This part forms the mouth of a UV chamber in a laboratory water purifier. A quartz sleeve hangs through it and must be sealed, yet be removable. Datum: the upper end of the chamber's tube, on its axis.

- Tube: 316, 38 mm outside, 35 mm bore. The joint to it is permanent.
- The water outlet is the 8.8 mm bore of a socket welded into the tube's side, which ends flush with the tube's bore. The outlet's top edge is 10.6 mm below datum. Air must not collect above it.
- Sleeve: 23 mm outside, sealed by a 23 x 3 mm O-ring.
- A plastic gland nut, threaded M32 x 1.5 and 12 mm deep inside, shuts the O-ring in with its floor. Its lower edge is to rest 12 mm above datum, on a pipe clip.
- That clip grips a 38 mm diameter from 4 mm below datum upward.
- Pressure 3 bar, proof 9 bar; ultrapure water at 5 to 35 °C.
- Quantity: 1,000 a year.

Everything here is round and shares one axis: spigot, collar, thread and seal seat. So the neck is turned, from stainless steel 316 to match the tube it is TIG welded to.

- **Spigot:** 34.7 mm across and 10.6 mm long, it centres the neck in the tube and ends level with the outlet's top edge. A 7 mm spigot would end 3.6 mm above the outlet, and about 3 ml of air could stay. The longer one passes the socket's end with (35 - 34.7) / 2 = 0.15 mm to spare, so the tube's designer is asked to let neither the socket nor its weld stand into the bore. The gap round the sleeve still holds about 1 ml of air, so this need is not wholly met. The sleeve needs that play, and the nut's floor keeps the O-ring well above the outlet, so the neck can't cure it within the brief. The lead engineer must decide whether 1 ml may stay.
- **Collar:** 38 mm across and 10 mm high, flush with the tube, so the clip can grip across the joint.
- **Height:** 24 mm, which is the 12 mm from datum to the nut plus the nut's 12 mm depth. The nut stops on the neck's top face, so tightening it further can't crush the O-ring.
- **Seat:** 28 mm across, squeezing the O-ring from 3 to (28 - 23) / 2 = 2.5 mm, or 17%. It is 4 mm deep, which gives the rubber room to spread.
- **Bore:** 24 mm, which leaves the sleeve 0.5 mm a side.

The part in CadQuery (millimetres):

```python
"""UV neck."""

import cadquery as cq

UV_D = 38
UV_SPIGOT = (34.7, 10.6)  # diameter, and length down to the outlet's top edge
UV_THREAD = (32, 1.5)
UV_NECK = 24
NECK_STEP = 10
NECK_RELIEF = (29.8, 3)
SLEEVE_D = 23
SEAL_SEAT = (28, 4)


def turned(*profile):
    return cq.Workplane("XZ").polyline(profile).close().revolve(360, (0, 0), (0, 1))


NECK_BORE = [(SEAL_SEAT[0] / 2 + 0.3, UV_NECK), (SEAL_SEAT[0] / 2, UV_NECK - 0.5), (SEAL_SEAT[0] / 2, UV_NECK - SEAL_SEAT[1]),
             (SLEEVE_D / 2 + 0.5, UV_NECK - SEAL_SEAT[1]), (SLEEVE_D / 2 + 0.5, -UV_SPIGOT[1])]


def make_uv_neck():
    """Its spigot centres it in the tube and fills the room above the outlet, all but the gap round the sleeve."""
    r, relief, start, spigot = UV_THREAD[0] / 2, NECK_RELIEF[0] / 2, NECK_STEP + NECK_RELIEF[1], UV_SPIGOT[0] / 2
    return turned((r - 1, UV_NECK), (r, UV_NECK - 1), (r, start), (relief, start), (relief, NECK_STEP), (UV_D / 2, NECK_STEP), (UV_D / 2, 0),
                  (spigot, 0), (spigot, -UV_SPIGOT[1]), *NECK_BORE[::-1])


result = make_uv_neck()
```
